A case's folding handle is a hollow bow made of two identical pieces, one turned half round against the other and glued. This is that piece.

Datum: the pivot line, with height above it and x from the middle.

- Two 4 mm pins lie on the pivot line, in bracket slots 20.4 mm wide centred at x = ±60.1 mm. The glue joint runs through the pivot line.
- The lid's top is 14 mm below the pivot line. The hand needs 40 mm clear height and 75 mm width under the grip.
- A separate grip 87.5 mm long snaps on from below. It is a channel 12 mm wide inside, with its floor at 33 mm and its edges at 50 mm. Barbs 0.8 mm deep and 2 mm high run along those edges.
- The whole bow carries 150 N upward at the grip.
- Bright metallic look.
- 120,000 a year.

One tool makes both halves: injection-moulded ABS, chromed except on the glued faces. Each has a peg on one side and a socket on the other, so a half turned round fits its twin.

The walls are mostly 2 mm, with the inside open at the joint. They thin to about 1.2 mm under the hollows in the legs and behind the pockets for the grip's barbs, and thicken to 3.5 mm along the bar's sides above the grip. The pivot bore, 4.3 mm for a 4 mm pin, lies on the joint plane, so each half has only a half-round groove. The pockets for the grip's barbs face outward. Everything therefore draws straight, without slides.

The legs grow from 18 x 10 mm at the pivots to 23 x 15 mm at the shoulders. Around the pins they are solid. The top bar is narrowed to a 12 mm spine below 50 mm, where the grip goes on.

Taking 150 N at mid-span, the bar sees 75 × 61 = 4,575 Nmm. Its modulus is about 560 mm³, so the stress is about 8 MPa, low for ABS. The glued joint still needs a pull test.

CAD program (CadQuery, mm):

```python
"""Bow half."""

import math

import cadquery as cq

HANDLE_BORE = 4.3
BOW_X, BOW_H, BOW_CORNER = 70, 56, 26
BOW_WALL, PEG, PEG_WALL, PEG_H = 2, 4.6, 1.2, 2.5
SHOULDER_X, SHOULDER_Z = BOW_X - BOW_CORNER, BOW_H - BOW_CORNER
LEG = [(0, 18, 10, 2.5), (15, 20.5, 13.5, 4), (SHOULDER_Z, 23, 15, 5)]  # z, width, thickness, edge radius
DISH_X, DISH_Z, DISH_DEEP, DISH_R, DISH_L, DISH_LEAN = 55, 32, 0.8, 55, 165, 1.5  # the leaf-shaped hollow in each face of a leg, cut by a spheroid
GRIP_TOP = 50
GRIP_WALL = 1.5
BARB = 0.8
BARB_H = 2
BARB_PLAY = 0.1
DRAFT = 1.5


def bow_leg(inset):
    """Both legs and their shoulders, outside (0) or inside (BOW_WALL)."""
    sections = [
        cq.Sketch()
        .rect(w - 2 * inset, t - 2 * inset)
        .vertices()
        .fillet(r - inset)
        .moved(cq.Location((BOW_X - w / 2, 0, z)))
        for z, w, t, r in LEG
    ]
    shoulder = (
        cq.Workplane("XY")
        .placeSketch(sections[-1])
        .revolve(90, (SHOULDER_X, 0, SHOULDER_Z), (SHOULDER_X, -1, SHOULDER_Z))
    )
    leg = cq.Workplane("XY").placeSketch(*sections).loft().union(shoulder)
    if inset:
        room = (
            cq.Workplane("XZ")
            .moveTo(SHOULDER_X + BOW_WALL, HANDLE_BORE / 2 + BOW_WALL)
            .rect(BOW_X, BOW_H, centered=False)
            .extrude(BAR_T, taper=DRAFT)
        )
        leg = leg.intersect(room)
    else:
        _, w, t, r = LEG[0]
        foot = (
            cq.Sketch()
            .rect(w, t / 2)
            .vertices("<Y")
            .fillet(r)
            .moved(cq.Location((BOW_X - w / 2, -t / 4, 0)))
        )
        leg = leg.union(cq.Workplane("XY").placeSketch(foot).revolve(180, (0, 0), (1, 0)))
        dish_y = DISH_DEEP - BAR_T / 2
        dish = (
            cq.Workplane("XZ", origin=(DISH_X, dish_y - DISH_R, DISH_Z))
            .moveTo(0, -DISH_L)
            .ellipseArc(DISH_R, DISH_L, -90, 90)
            .close()
            .revolve(360, (0, 0), (0, 1))
            .rotate((DISH_X, dish_y, DISH_Z), (DISH_X + 1, dish_y, DISH_Z), DISH_LEAN)
        )
        leg = leg.cut(dish)
    return leg.mirror("YZ", union=True)


BAR_H, BAR_T, BAR_R = LEG[-1][1:]
SPINE_T = BAR_T - 2 * GRIP_WALL


def bar(thickness, reach, inset=0):
    """A rounded bar along x, from -reach to reach."""
    section = (
        cq.Sketch()
        .rect(thickness - 2 * inset, BAR_H - 2 * inset)
        .vertices()
        .fillet(BAR_R - inset)
        .moved(cq.Location((0, BOW_H - BAR_H / 2, 0)))
    )
    return cq.Workplane("YZ", origin=(-reach, 0, 0)).placeSketch(section).extrude(2 * reach)


# Two like shells, located by a peg and a socket and glued on unplated faces
outside, inside = bow_leg(0), bow_leg(BOW_WALL)
boss_x, boss_z = (c + (BOW_CORNER - BAR_H / 2) * math.sin(math.radians(45)) for c in (SHOULDER_X, SHOULDER_Z))

below_grip_top = cq.Workplane("XY").box(2 * BOW_X, 2 * BAR_T, GRIP_TOP, centered=(True, True, False))
barb_groove = (
    cq.Workplane("XY")
    .box(2 * BOW_X, BAR_T, BARB_H + BARB_PLAY, centered=(True, False, False))
    .translate((0, BARB - SPINE_T / 2 - BAR_T, GRIP_TOP - BARB_H - BARB_PLAY))
)
grip = bar(BAR_T, SHOULDER_X).cut(below_grip_top).union(bar(SPINE_T, SHOULDER_X)).cut(barb_groove)

near_side = (
    cq.Workplane("XY")
    .box(3 * BOW_X, BAR_T, 3 * BOW_H, centered=(True, False, True))
    .translate((0, -BAR_T, 0))
)
half = (
    outside.cut(inside)
    .union(grip)
    .cut(bar(SPINE_T, SHOULDER_X + 2 * BOW_WALL, BOW_WALL))
    .intersect(near_side)
)

for s, bore, proud in ((1, PEG - 2 * PEG_WALL, PEG_H), (-1, PEG + 0.3, 0)):
    on_floor = cq.Vector(s * boss_x, BOW_WALL - BAR_T / 2, boss_z)
    height, up = BAR_T / 2 - BOW_WALL + proud, cq.Vector(0, 1, 0)
    half = half.union(
        cq.Solid.makeCone(bore / 2 + PEG_WALL + 0.1, bore / 2 + PEG_WALL, height, on_floor, up)
    ).cut(cq.Solid.makeCone(bore / 2 - 0.1, bore / 2, height, on_floor, up))

half = half.cut(
    cq.Workplane("YZ", origin=(-2 * BOW_X, 0, 0)).circle(HANDLE_BORE / 2).extrude(4 * BOW_X)
)

result = half
```
